This plate separates the air-treatment chamber of a room disinfector from the compartment above, and carries the upper frame. Datum: its centre, x right, y rearward.

- Covers around it enclose 544 × 488 mm (sides R1397, ends R2997, corners R47); a flat front panel limits y to −243 over x ±147.
- A fan well drops through: 350 mm across, with an R4 bend under its flange; six M4 screws from above on a 374 mm circle, the first at 30° from x.
- M5 screws to walls and uprights: x ±174 at y ±133, ±153, ±209.8; y ±214 at x 0, ±132.
- M8 handle feet at (±222, −192), each pushing 35 N sideways. Toothed washers, 15 mm across, lie between the plate's underside and their screws' heads, and earth the handle through the plate.
- Strap tongues, 24 × 1.5 mm, hook in from below at x ±266 to ±267.5, y 0.
- 20 mm grommet at (110, −186); M12 glands at (±115, 180); M4 earth stud at (−140, −175).

Peroxide vapour reaches both faces. 150 a year.

Everything here lies in one plane, so a flat laser-cut plate does the job without a fold. I use 3.04 mm 5052 aluminium, clear anodised against the vapour, with the earth point masked. A 16 mm circle round each handle hole is masked too, on the underside, because anodising insulates and the handle's toothed washers need bare metal.

The outline stays 1.5 mm inside the curved covers and 0.5 mm behind the flat front panel. The central hole is 358 mm across, because the bend under the well's flange needs more than the 350 mm of its body. Self-clinching M4 nuts sit just outside the hole, so the well is screwed down from above alone.

The strap slots are 28 × 3.04 mm with round ends. That leaves 25 mm of straight length for the 24 mm tongue, and width for it to tilt as it hooks in. Only 2.8 mm of metal remains outside each slot, which the straps' position dictates.

The plate is too large to tumble, so brushes break the edges of outline, central hole and slots by 0.25 mm.

The part in CadQuery (millimetres):

```python
"""Partition."""

import math
import cadquery as cq

PLATE = 3.04
WALL = 3
CLEAR = {5: 5.5, 8: 9}  # clearance holes
CLINCH = {4: 5.4}  # holes for self-clinching nuts
STUD_D = 4
EDGE_BREAK = 0.25  # brushed onto the cut edges that a hand meets
WIDTH, DEPTH = 550, 494
SIDE_R, FACE_R, CORNER_R = 1400, 3000, 50
FRAME_INSET, BASE_INSET = 4.5, 9
STRAP_T = 1.52
STRAP_TONGUE = 24
STRAP_X = WIDTH / 2 - BASE_INSET
BOLT_X, BOLT_Y, END_BOLT_X = 174, 214, 132
WELL_TOP_R = 175
WELL_BOLT_R = 187
GLAND_AT, SAMPLE_AT, FRAME_EARTH = (-115, 180), (115, 180), (-140, -175)
UPRIGHT_Y = 143
UPRIGHT_BOLT = 10
BLOCK_REACH = 29
BOND = 0.05
OVERFLOW_AT = (110, -186)
OVERFLOW_HOLE = 20
HANDLE_X = 222
HANDLE_Y = -192
GLAND_HOLE = 12.3


def plan(inset=0.0):
    """The cabinet's outline, moved in by inset."""
    arcs = [(s * (SIDE_R - WIDTH / 2), 0, SIDE_R) for s in (1, -1)] + [(0, s * (FACE_R - DEPTH / 2), FACE_R) for s in (1, -1)]
    outline = cq.Sketch()
    for k, (x, y, radius) in enumerate(arcs):
        place = cq.Location((x, y, 0), (0, 0, 1), 45)
        outline = outline.push([place]).circle(radius - inset, mode="i" if k else "a").reset()
    return outline.vertices().fillet(CORNER_R - inset).reset()


def on_face(x, inset):
    """The y of a place inset behind the convex rear face."""
    return DEPTH / 2 - FACE_R + math.sqrt((FACE_R - inset) ** 2 - x**2)


BLOCK_INSET = WALL + BOND + BLOCK_REACH
SIDE_BLOCK_Y = on_face(BOLT_X, BLOCK_INSET)
UPRIGHT_BOLTS_Y = [s * (UPRIGHT_Y + d) for s in (1, -1) for d in (UPRIGHT_BOLT, -UPRIGHT_BOLT)]
WALL_TOP_Y = [*UPRIGHT_BOLTS_Y, SIDE_BLOCK_Y, -SIDE_BLOCK_Y]
END_BOLTS_X = (-END_BOLT_X, 0, END_BOLT_X)
HANDLE_FEET = [(HANDLE_X, HANDLE_Y), (-HANDLE_X, HANDLE_Y)]

plate = (
    cq.Workplane("XY")
    .placeSketch(plan(FRAME_INSET))
    .extrude(PLATE)
    .pushPoints([(0, 0)])
    .circle(WELL_TOP_R + 4)
    .cutBlind(PLATE)
    .rarray(2 * STRAP_X + STRAP_T - 1.2, 1, 2, 1)
    .slot2D(STRAP_TONGUE + 4, PLATE, 90)
    .cutBlind(PLATE)
)
plate = plate.faces("|Z").edges().chamfer(EDGE_BREAK)

plate = (
    plate.pushPoints([(s * BOLT_X, y) for s in (1, -1) for y in WALL_TOP_Y])
    .circle(CLEAR[5] / 2)
    .cutBlind(PLATE)
    .pushPoints([(x, s * BOLT_Y) for s in (1, -1) for x in END_BOLTS_X])
    .circle(CLEAR[5] / 2)
    .cutBlind(PLATE)
    .polarArray(WELL_BOLT_R, 30, 360, 6)
    .circle(CLINCH[4] / 2)
    .cutBlind(PLATE)
    .pushPoints(HANDLE_FEET)
    .circle(CLEAR[8] / 2)
    .cutBlind(PLATE)
    .pushPoints([OVERFLOW_AT])
    .circle(OVERFLOW_HOLE / 2)
    .cutBlind(PLATE)
    .pushPoints([FRAME_EARTH])
    .circle(STUD_D / 2)
    .cutBlind(PLATE)
    .pushPoints([GLAND_AT, SAMPLE_AT])
    .circle(GLAND_HOLE / 2)
    .cutBlind(PLATE)
)

result = plate
```
